Twenty-four cables leave the back of a 1U rack panel, and each needs its own tie-down for a 2.5 mm tie. This part provides them. Dimensions in mm: x from the panel's centreline, y behind its front face, z above its lower edge.

The cables come from jacks in four groups at 107.3 pitch, six in each at 17.4. Fingers need the space as far back as y = 105.

Two side arms carry the part. Their inner faces are at x = ±216, with 3.4 clearance holes for M3 at y = 121.5 and 145.5, z = 20.9. The arms end at y = 153 and z = 32. Along their lower edge a lip reaches in to x = ±209, with its top at z = 16.5.

An earth lug, 6 across with a 3.2 hole, is fixed by an M3 screw at x = -172, z = 20.9, facing rearward. Screen currents reach it through this part.

Cables may hang 50 N at mid-span without a lasting set. Build rate is 30,000 a year, for dry rooms.

A flat strip 39 x 1.5 over 432 mm would sag 37 mm under 50 N. Folding the rear edge down 15 mm gives an I of about 1,030 mm⁴ through a tie window, 0.4 mm of sag and about 60 MPa. The ends of that flange taper to x = ±204 to clear the arms' lips.

The bar is nickel-plated DC01 from a progressive die. It is punched from above, so the burr is underneath, away from the cables.

Four windows, 96 x 16, hold six T-shaped tongues each. A 4 x 4.5 stem takes the tie and an 8 mm head retains it. Pitch is 16.2, not 17.4, which leaves 11.3 mm of solid bar between windows and shifts a cable by 3 mm at most.

The ends fold down 9.5 mm to meet the arms. Plain sheet would give three turns of M3 thread, so collars are drawn 1.3 mm further and tapped, for 2.8 mm. A tight 0.75 inside bend keeps them 1.6 clear of the fold. A fifth collar in the rear flange takes the earth screw.

The model, in FreeCAD:

```python
"""Cable bar. Flat bar with a T-shaped tie tongue for each port; ends and rear edge are folded down.
Drawn upside down: the top face lies on z = 0 and the flanges rise from it. In the panel the bar is turned
half a turn about its y axis, so x is reversed too, and its origin sits at x = 0, y = 133.5, z = 27."""

import FreeCAD as App
import Part
from FreeCAD import Vector

T = 1.5  # every made piece is of this sheet
CORNER_R = 2
PUNCH_R = 0.75
SET_BACK = 1  # an edge stops this far short of a bend
M3 = 3
COLLAR_H = 1.3  # drawn and tapped, for 2.8 of thread
GROUP_PITCH = 107.3
PORTS, GROUPS = 6, 4
DEPTH = 153
ARM_X = 217.5  # outer face
BAR_W, BAR_TOP = 39, 27
BAR_Y = DEPTH - BAR_W / 2
BAR_X = ARM_X - T
BAR_END_H = 9.5
BAR_BACK_H, BAR_BACK_TIP = 15, 204  # rear flange, its ends cut back to clear the arms' flanges
BAR_R = 0.75  # a tight bend leaves room for the collars
BAR_OUT = BAR_R + T
BAR_BEND_X, BAR_BEND_Y = BAR_X - BAR_OUT, BAR_W / 2 - BAR_OUT
BAR_BACK_W = 2 * (BAR_BEND_X - SET_BACK)
BAR_END_W = BAR_W - BAR_OUT - SET_BACK
BAR_SCREW_PITCH, BAR_SCREW_DROP = 24, 6.1  # low enough for the collars to clear the bend
BAR_SCREW_Z = BAR_TOP - BAR_SCREW_DROP
BAR_SCREWS = [(BAR_Y + side * BAR_SCREW_PITCH / 2, BAR_SCREW_Z) for side in (-1, 1)]
TIE_WINDOW, TIE_ROOT = (96, 16), -4  # the tongues start TIE_ROOT from the bar's middle
TIE_PITCH, TIE_STEM, TIE_HEAD = 16.2, (4, 4.5), (8, 4)
EARTH_X = -172

X, Y, Z = Vector(1, 0, 0), Vector(0, 1, 0), Vector(0, 0, 1)
ORIGIN = Vector(0, 0, 0)


def row(count, pitch, centre=0):
    return [centre + (i - (count - 1) / 2) * pitch for i in range(count)]


GROUP_XS = row(GROUPS, GROUP_PITCH)


def sheet(width, depth, x, y):
    """A flat piece on z = 0, centred on x, that starts at y."""
    return Part.makeBox(width, depth, T, Vector(x - width / 2, y, 0))


def edges_along(shape, axis):
    return [e for e in shape.Edges if abs(e.tangentAt(e.FirstParameter).dot(axis)) > 0.999]


def flange(width, height, radius, collars, tip=None):
    """A flange that folds up from y = 0 of a sheet on the XY plane. tip: from and to in x, if it tapers.
    Collars are (x, height)."""
    start = radius + T
    left, right = tip or (-width / 2, width / 2)

    def face(y, points):
        corners = [Vector(x, y, z) for x, z in points]
        return Part.Face(Part.makePolygon(corners + corners[:1]))

    bend = face(
        0, [(-width / 2, 0), (width / 2, 0), (width / 2, T), (-width / 2, T)]
    ).revolve(Vector(0, 0, start), X, 90)
    leg = face(
        start, [(-width / 2, start), (width / 2, start), (right, height), (left, height)]
    ).extrude(Vector(0, -T, 0))
    tips = [e for e in edges_along(leg, Y) if abs(e.CenterOfMass.z - height) < 1e-4]
    leg = leg.makeFillet(CORNER_R, tips)
    bosses = [
        Part.makeCylinder((M3 + T) / 2, T + COLLAR_H, Vector(x, start, z), -Y) for x, z in collars
    ]
    threads = [Part.makeCylinder(M3 / 2, T + COLLAR_H, Vector(x, start, z), -Y) for x, z in collars]
    return bend.multiFuse([leg] + bosses).cut(threads).removeSplitter()


tie_xs = row(PORTS, TIE_PITCH)
stems = [sheet(*TIE_STEM, x, TIE_ROOT) for x in tie_xs]
heads = [sheet(*TIE_HEAD, x, TIE_ROOT + TIE_STEM[1]) for x in tie_xs]
window = sheet(*TIE_WINDOW, 0, TIE_ROOT).cut(stems + heads).removeSplitter()
window = window.makeFillet(PUNCH_R, edges_along(window, Z))

back = flange(BAR_BACK_W, BAR_BACK_H, BAR_R, [(-EARTH_X, BAR_SCREW_DROP)], (-BAR_BACK_TIP, BAR_BACK_TIP))
middle = (BAR_END_W - BAR_W) / 2
collars = [(y - BAR_Y - middle, BAR_SCREW_DROP) for y, z in BAR_SCREWS]
end = flange(BAR_END_W, BAR_END_H, BAR_R, collars)
flanges = [
    back.translated(Vector(0, BAR_BEND_Y, 0)),
    end.rotated(ORIGIN, Z, 90).translated(Vector(-BAR_BEND_X, middle, 0)),
    end.mirror(ORIGIN, X).rotated(ORIGIN, Z, -90).translated(Vector(BAR_BEND_X, middle, 0)),
]

bar = (
    sheet(2 * BAR_BEND_X, BAR_END_W, 0, -BAR_W / 2)
    .fuse(sheet(BAR_BACK_W, BAR_W - BAR_OUT, 0, -BAR_W / 2))
    .removeSplitter()
)
notches = [
    e
    for e in edges_along(bar, Z)
    if abs(e.CenterOfMass.x) < BAR_BEND_X - SET_BACK / 2
    and 0 < e.CenterOfMass.y < BAR_BEND_Y - SET_BACK / 2
]
bar = bar.makeFillet(PUNCH_R, notches)
bar = bar.cut([window.translated(Vector(x, 0, 0)) for x in GROUP_XS])
bar = bar.multiFuse(flanges).removeSplitter()

result = bar
Part.show(result)
```
